Design the block that joins a robot arm to the plate it stands on. We make two a year.

Datum: the arm's vertical axis and the underside of its foot. The foot is a round tube, 92 mm across, with four M6 threads 12 mm deep on a 77 mm circle, at 45° to the front. They open downward. A small controller stands inside the foot, directly on the block, and needs two M5 threads 23 mm either side of the axis.

Below is an aluminium plate 10 mm thick, with four M6 threads in a 96 mm square about the axis. The block sits turned by 14° on it, and the plate's nearest edge is 72 mm from the axis.

The arm can put 70 N m of tilting moment into the joint. It must come off the plate complete, without anyone reaching underneath. It stands in the rain.

The arm's threads open downward, yet the joint to the plate must be undone from above. So the block is bolted to the arm first, from below, and then to the plate from on top. That needs thickness: the block is 25 mm, with screw heads sunk 8 mm from below and 9 mm from above.

It is milled from 6061-T6 from both sides and powder coated, with the recess and the M5 threads masked. A coat of 0.06 to 0.1 mm on the recess wall would take 0.12 to 0.2 mm of the 0.2 mm that the foot has to spare across; the foot's last 2 mm stay bare too. The outer screws stand in the 96 mm square, clear of the 92 mm tube, so a key goes straight down to them. With 70 N m tilting over a corner, one of them takes 70 / 0.136 = 515 N, little for an M6.

A recess 2 mm deep and 92.2 mm across centres the foot and takes side load off the screws. The block is 120 mm square with 14 mm corner radii. Turned by 14°, it reaches 70 mm from the axis and stays on the plate. Two M5 threads inside the recess hold the controller.

The recess alone would not keep the rain out. Water that runs down the tube would creep through the 0.1 mm gap and under the foot to the controller, so a 5 mm bead of silicone sealant goes all round the tube where it enters the recess, once the two are bolted. It is a neutral-cure grade, which does not attack aluminium. The bead joins only arm and block, so the arm still comes off the plate complete; whoever takes the foot off the block cuts it and lays a new one. Left open, the four wells on top would hold water up to 9 mm deep round the screw heads, and the screws might seize. So these screws go in with waterproof grease on their threads, and more of it fills the wells after tightening; a key still goes down through it.

The part in build123d (millimetres):

```python
"""Arm mount. The base stands in its recess, on z = 0."""

from build123d import *

CLEAR = {2.5: 2.9, 3: 3.4, 4: 4.5, 5: 5.5, 6: 6.6, 8: 9, 10: 11}  # clearance holes
BASE_PCD = 77
MOUNT_SIDE, MOUNT_H, MOUNT_CORNER, MOUNT_PILOT, MOUNT_SCREW_STEP = 120, 25, 14, 2, 96
SPIGOT_PLAY = 0.1
MID_WALL = 6
WAIST_WALL = 2.2
CAP_SPIGOT = 2
CAP_T = 4
RACE_W, RACE_STANDOFF = 8, 5.5  # crossed roller bearing: width, and its height over the circular spline
RING_W = 5
HUB_FLOOR = 5
SENSOR_WEB = 4
SHIM_T = 0.2
SENSOR_SLOT = 4
BOARD_SPACER = 5


class Actuator:
    """One size of actuator. Heights run from the gap between its two links (0) toward the output."""

    def __init__(self, name, **sizes):
        self.name = name
        vars(self).update(sizes)
        self.bore_r = self.shell_r - self.wall
        self.spigot_r = self.bore_r - SPIGOT_PLAY
        self.floor = self.spline_z - self.spline_w  # the circular spline stands here
        self.back = self.floor - MID_WALL
        self.stack = self.back + self.wall_recess - 1 - self.winding  # front face of the stator's stack
        self.coil_end = self.stack - self.stack_l - self.winding
        self.cap_in = self.coil_end - 1 + self.cap_recess
        self.tail = self.cap_in - CAP_SPIGOT
        self.cap_out = self.tail - CAP_T
        self.board = self.cap_out - BOARD_SPACER
        self.race = self.spline_z + RACE_STANDOFF
        self.race_top = self.race + RACE_W
        self.nose = self.race_top + RING_W
        self.boss = self.spline_z + self.cup_l
        self.hub_face = self.boss + SHIM_T + HUB_FLOOR
        self.front = self.hub_face + SENSOR_WEB
        self.fixed_screws = self.stack - self.stack_l / 2
        self.driven_screws = (self.nose + 1 + self.front) / 2
        self.cap_pcd = self.stator_d / 2 + self.bore_r
        self.thread_d = self.race_od + 2
        self.waist_r, self.waist_top = self.spline_d / 2 + WAIST_WALL, self.race - 2.5
        self.seal_id, self.seal_od = self.race_id + 4, self.race_od - 6
        self.slot_r = self.seal_id / 2 + 0.5 + SENSOR_SLOT / 2


LARGE = Actuator("Large", shell_r=46, wall=4, barrel=54, corner=14, screw=4, screw_l=10, rated=50, peak=70, speed=80,
                 stator_d=70, stack_l=20, winding=5, rim=2, gap_d=51, rotor_id=40, wall_recess=1, cap_recess=3, sleeve_deep=25,
                 spline_z=13, spline_d=70, spline_w=7.5, spline_pcd=62, spline_n=12, spline_screw=12, teeth_d=50.8, cup_l=21.3,
                 boss_d=32, boss_bore=16, boss_pcd=24, boss_n=8, race_id=60, race_od=76, hub_bore=54, sensor_pcd=48, drum_holes=10, cap_holes=18, web_groove=12)
SHEET = 3
LUG = 16  # the electrics' feet
UP = (Align.CENTER, Align.CENTER, Align.MIN)
FLIP = Rot(180, 0, 0)
SIDES = (1, -1)


def circle_of(pcd, count, z, start=0):
    return [Rot(0, 0, start + 360 * k / count) * Pos(pcd / 2, 0, z) for k in range(count)]


MOUNT_UP_SCREWS = [spot * FLIP for spot in circle_of(BASE_PCD, 4, -15, 45)]
MOUNT_DOWN_SCREWS = [Pos(x * MOUNT_SCREW_STEP / 2, y * MOUNT_SCREW_STEP / 2, -7) for x in SIDES for y in SIDES]
CONTROLLER_FEET = [Pos(s * (30 + LUG) / 2, 0, SHEET) for s in SIDES]

# Powder coated, with the recess and the M5 threads masked.
# When fitted, a bead of silicone seals the foot in the recess, and grease fills the upper wells.
with BuildPart() as mount:
    with BuildSketch(Plane.XY.offset(MOUNT_PILOT)):
        RectangleRounded(MOUNT_SIDE, MOUNT_SIDE, MOUNT_CORNER)
    extrude(amount=-MOUNT_H)
    Cylinder(LARGE.shell_r + 0.1, MOUNT_PILOT, align=UP, mode=Mode.SUBTRACT)
    for spot in MOUNT_UP_SCREWS + MOUNT_DOWN_SCREWS:
        with Locations(spot):
            Hole(CLEAR[6] / 2, MOUNT_H)
            Cylinder(5.5, MOUNT_H, align=UP, mode=Mode.SUBTRACT)
    with Locations(*CONTROLLER_FEET):
        Hole(5 / 2, 2 * MOUNT_H)

result = mount.part
```
